The upper arm of a 60 kg robot swings on a shoulder reducer and carries the elbow reducer 850 mm away, with parallel axes and both output faces in one plane; each output has a 100 mm pilot 5 mm high, with twelve M16 threads on a 150 mm circle and a 12 mm dowel at 104 mm radius at the shoulder, and twelve M12 on 130 mm and a dowel at 87 mm at the elbow; both dowels stand 12 mm high, in line with a thread. Buffers 90 mm across wait 27° beyond each end of both swings: 214 mm from the shoulder axis, from 48 mm behind that plane to 6 mm in front, and 200 mm from the elbow axis, from 40 mm behind to 14 mm in front. It takes 9,000 N m at the shoulder, 3,900 N m at the elbow and 150 kN on a buffer, carries a cable conduit outside, must be light, and is needed 400 times a year. Two clamps hold the conduit, each with two M6 screws 68 mm apart, and an M8 earth stud is screwed in beside them. To set the elbow's zero, a sprung 3 mm feeler 196 mm from the elbow axis drops into a notch in the arm.

The arm moves its own weight, so I cast it in aluminium as a hollow box with 12 mm walls. It is 310 mm wide and about 205 mm deep near the shoulder, and narrows to 224 mm at the elbow, where the moment is smaller. Just above the shoulder's screw pocket 9,000 N m on a section modulus of about 940,000 mm³ gives roughly 10 MPa, so the size serves stiffness.

Sand casting suits 400 a year and forms the hollow with one core. Two round windows in the back hold that core and let the sand out.

Both reducer faces lie on the same side, so one set-up faces and bores them 850 mm apart. The screws go in from the back through round pockets, with 33 and 36 mm of metal under hardened washers. Each dowel sits in a radial slot: the pilot centres and the dowel only sets the angle.

Two lugs, 96 and 84 mm wide at the root, reach back between the buffers, with ribs behind them in the hollow. A hit of 150 kN acts about 40 mm from the root of the shoulder's lug and 31 mm from that of the elbow's, and bends them with about 110 and 115 MPa. So the casting must be A356 in the T6 state, which yields at about 165 MPa.

The part in CadQuery (millimetres):

```python
"""Link arm. The shoulder's axis (A2) is the y axis, and +z runs to the elbow (A3). Both reducer faces lie at y = 186, and the arm lies in front of them, toward +y."""

import math
import cadquery as cq

LINK = 850
STOCK = 3  # machining stock on castings
CAST_EDGE = 2  # least radius on a pattern's open edges
DRAFT = math.tan(math.radians(1.5))
LEAD = 0.5  # lead-in chamfer
PLAY = 0.04  # of a slip fit
PITCH = {6: 1, 8: 1.25}
CLEAR = {12: 13.5, 16: 17.5}
WASHERS = {16: (17, 35, 5), 12: (13, 26, 6)}  # hardened; both press on the link's casting with 160 MPa
VEE = 1.5


def polar(r, angle, centre=(0, 0)):
    return centre[0] + r * math.cos(math.radians(angle)), centre[1] + r * math.sin(math.radians(angle))


def ring(d, count, start=0):
    return tuple(polar(d / 2, start + 360 * k / count) for k in range(count))


def pair(a):
    return (-a / 2, 0), (a / 2, 0)


def side(y, x=0, z=0, out=1):
    return cq.Plane((x, y, z), (1, 0, 0), (0, out, 0))


# Reducers: output holes, their screws and the pilot's diameter
LARGE = (ring(150, 12), 16, 100)
MEDIUM = (ring(130, 12), 12, 100)
LARGE_FACE = 91
PILOT = 5  # height of a large carrier's pilot
CARRIER_DOWELS, DOWEL_D, DOWEL_IN = {LARGE: ((104, 0),), MEDIUM: ((87, 0),)}, 12, 12
DOWEL_FLOAT = 1  # a pilot centres, and its dowel only clocks: it has so much radial room each way in a slot
HOLDER_SPAN = 68
A2_SEAT = 95
A2_STOP_R = 214
CORE_D = 90
LINK_FACE, LINK_IN, LINK_PART, LINK_WALL, LINK_EDGE = A2_SEAT + LARGE_FACE, 206, 221, 12, 26
POCKET_WALL = 10  # parts each screw pocket from the hollow; as a rib, it freezes before the walls
LINK_PLAN = [(0, 0, 155), (0, LINK, 112)]
LINK_BACK = [(296, -175), (380, -50), (412, 130), (408, 420), (372, 700), (330, 870), (292, 980)]
LINK_HUBS = [(0, 134, 106, LARGE, 33), (LINK, 100, 90, MEDIUM, 36)]  # place, radius, pocket radius, reducer, grip
A3_STOP_R = 200
LINK_LUGS, LUG_R = [(A2_STOP_R, 140, 96), (LINK - A3_STOP_R, 150, 84)], 24  # place, tip and width of the stop lugs
LUG_HOLES = ((-22, 0), (22, 0))
SIDE_LUG = [(-140, -28, 22), (-130, 52, 6), (-167, 52, 6)]
CLAMP_R, CLAMP_DEEP, CLAMP_HOLES = 40, 14, ring(56, 4, 45)  # a recess in each hub, by which the casting is screwed to its fixture
LINK_PADS = [(300, 418), (640, 392)]  # place and height of the cable holders
LINK_PORTS = [(200, 418), (520, 399)]  # core windows
LINK_EARTH = side(417, 64, 390)


def turned(profile, plane=cq.Plane.XY()):
    """A profile of (radius, height) points, revolved about the plane's z."""
    half = cq.Workplane(cq.Plane(plane.origin, plane.xDir, plane.yDir * -1))
    return half.polyline(profile).close().revolve(360, (0, 0, 0), (0, 1, 0))


def boss(plane, r, low, high):
    """A round boss or core, r at its top, that widens downward by the draft."""
    return turned([(0, low), (r + (high - low) * DRAFT, low), (r, high), (0, high)], plane)


def hull(circles, inset, y):
    """The arcs and tangents that run anticlockwise round circles (x, z, r), at the given y."""
    circles = [(x, z, r - inset) for x, z, r in circles]
    legs = list(zip(circles, circles[1:] + circles[:1]))
    ways = [math.degrees(math.atan2(b[1] - a[1], b[0] - a[0]) - math.acos((a[2] - b[2]) / math.dist(a[:2], b[:2]))) for a, b in legs]
    outline = cq.Workplane("XZ", origin=(0, y, 0)).moveTo(*polar(circles[0][2], ways[-1], circles[0]))
    for (a, b), before, way in zip(legs, ways[-1:] + ways, ways):
        sweep = (way - before) % 360
        outline = outline.threePointArc(polar(a[2], before + sweep / 2, a), polar(a[2], way, a))
        outline = outline.lineTo(*polar(b[2], way, b))
    return outline.close().val()


def across(circles, ys, widest, inset=0):
    """That outline through the given ys, drawn in on both sides of the widest."""
    return cq.Workplane(obj=cq.Solid.makeLoft([hull(circles, inset + abs(y - widest) * DRAFT, y) for y in ys], True))


POINT = math.tan(math.radians(20))  # a 140 degree drill


def round_cut(plane, d, depth, spots=((0, 0),)):
    """Cylinders that stand on the plane, or reach below it if the depth is negative."""
    return cq.Workplane(plane).pushPoints(spots).circle(d / 2).extrude(depth)


def tap(plane, m, depth, spots=((0, 0),)):
    """Threaded holes, with the core drilled two pitches deeper."""
    r, core, drilled = m / 2, round(m - PITCH[m], 2), depth + 2 * PITCH[m]
    tool = turned([(0, -drilled - POINT * core / 2), (core / 2, -drilled), (core / 2, -depth), (r, -depth), (r, 0), (0, 0)]).val()
    return cq.Workplane(plane).pushPoints(spots).eachpoint(lambda at: tool.moved(at), True)


def link_shell(inset):
    """A tapering box beam, flat toward the robot and crowned on its back."""
    return (
        cq.Workplane("YZ", origin=(-200, 0, 0))
        .spline([(y - inset, z) for y, z in LINK_BACK])
        .lineTo(LINK_IN + inset, LINK_BACK[-1][1])
        .lineTo(LINK_IN + inset, LINK_BACK[0][1])
        .close()
        .extrude(400)
        .intersect(across(LINK_PLAN, (LINK_IN - 10, LINK_PART, 430), LINK_PART, inset))
        .faces(">Y").edges().fillet(LINK_EDGE - inset)
        .faces("<Y").edges().fillet(14 - inset)
    )


# The casting's outside
link = link_shell(0)
for z, r, pocket, unit, grip in LINK_HUBS:
    link = link.union(boss(side(LINK_FACE, 0, z, -1), r, -45, STOCK))
    room = turned([(0, grip + STOCK), (pocket, grip + STOCK), (pocket + 8, 260), (0, 260)], side(LINK_FACE, 0, z))
    link = link.cut(room.faces("<Y").edges().fillet(6))
    wall = link.faces("%CONE").faces(cq.NearestToPointSelector((0, LINK_BACK[0][0], z)))
    link = wall.edges("%BSPLINE").fillet(CAST_EDGE)
    recess = boss(side(LINK_FACE, 0, z), CLAMP_R, -STOCK - 1, CLAMP_DEEP)
    link = link.cut(recess.faces(">Y").edges().fillet(3))
for z, tip, width in LINK_LUGS:
    lug = across([(x, z, LUG_R) for x, _ in pair(width - 2 * LUG_R)], (tip - STOCK, LINK_IN + 4), LINK_IN + 4)
    link = link.union(lug.faces("<Y").edges().fillet(8))
side_lug = across(SIDE_LUG, (LINK_IN + 2, LINK_PART, LINK_PART + 30), LINK_PART)
link = link.union(side_lug.faces(">Y").edges().fillet(CAST_EDGE).faces("<Y").edges().fillet(CAST_EDGE))
for z, y in LINK_PADS:
    link = link.union(across([(x, z, 18) for x, _ in pair(HOLDER_SPAN)], (y - 18, y + STOCK), y - 18))
for z, y in LINK_PORTS:
    link = link.union(boss(side(y, 0, z), CORE_D / 2 + 9, -16, STOCK))
link = link.union(boss(LINK_EARTH, 11, -13, STOCK))

# The hollow between the two screw pockets
hollow = link_shell(LINK_WALL).intersect(cq.Workplane("XY", origin=(0, 300, 410)).box(400, 400, 740))
for z, r, pocket, unit, grip in LINK_HUBS:
    hollow = hollow.cut(turned([(0, 0), (pocket + POCKET_WALL - 1.5, 0), (pocket + POCKET_WALL + 8, 260), (0, 260)], side(LINK_FACE, 0, z)))
for z, y in LINK_PADS:
    hollow = hollow.cut(across([(x, z, 18) for x, _ in pair(HOLDER_SPAN)], (y - 27, y), y))
for z, *_ in LINK_LUGS:  # ribs behind the stop lugs
    hollow = hollow.cut(cq.Workplane("XY", origin=(0, LINK_IN, z)).box(400, 130, 16))
for z, y in LINK_PORTS:
    hollow = hollow.union(boss(side(y, 0, z), CORE_D / 2 - STOCK - 3, -40, 90))
link = link.cut(hollow)

# Hubs: clamping holes, carrier face, pilot, carrier screws, dowel slot and washer seats
for z, r, pocket, unit, grip in LINK_HUBS:
    out_holes, out_m, pilot = unit
    face = side(LINK_FACE, 0, z, -1)
    link = (
        link.cut(round_cut(side(LINK_FACE + CLAMP_DEEP, 0, z, -1), 7, -28, CLAMP_HOLES))
        .cut(round_cut(face, 2 * r + 6, STOCK + 1))
        .cut(turned([(0, -PILOT - 1), (pilot / 2, -PILOT - 1), (pilot / 2, -LEAD), (pilot / 2 + LEAD, 0), (0, 0)], face))
        .cut(round_cut(face, CLEAR[out_m], -grip - 5, out_holes))
        .cut(
            cq.Workplane(face)
            .pushPoints(CARRIER_DOWELS[unit])
            .slot2D(DOWEL_D + 2 * DOWEL_FLOAT, DOWEL_D + PLAY)
            .extrude(-DOWEL_IN - 2)
        )
        .cut(round_cut(side(LINK_FACE + grip, 0, z), WASHERS[out_m][1] + 1, 5, out_holes))
    )

# Lug tips
for z, tip, _ in LINK_LUGS:
    link = link.cut(cq.Workplane(side(tip, 0, z, -1)).rect(104, 2 * LUG_R + 6).extrude(STOCK + 1))

# A3 notch, and threads for a range stop
z, tip, _ = LINK_LUGS[1]
notch = (
    cq.Workplane("XY", origin=(0, tip, z))
    .polyline([(0, VEE), (-2 * VEE, -VEE), (2 * VEE, -VEE)])
    .close()
    .extrude(LUG_R + 3, both=True)
)
link = link.cut(notch).cut(tap(side(tip, 0, z, -1), 8, 16, LUG_HOLES))

# Conduit holders
for z, y in LINK_PADS:
    link = link.cut(cq.Workplane(side(y, 0, z)).rect(110, 40).extrude(STOCK + 1))
    link = link.cut(tap(side(y, 0, z), 6, 15, pair(HOLDER_SPAN)))

# Core windows
for z, y in LINK_PORTS:
    link = link.cut(round_cut(side(y, 0, z), CORE_D + 22, 7)).cut(round_cut(side(y, 0, z), CORE_D, -24))

# Earth
link = link.cut(round_cut(LINK_EARTH, 32, STOCK + 1)).cut(tap(LINK_EARTH, 8, 12))

result = link
```
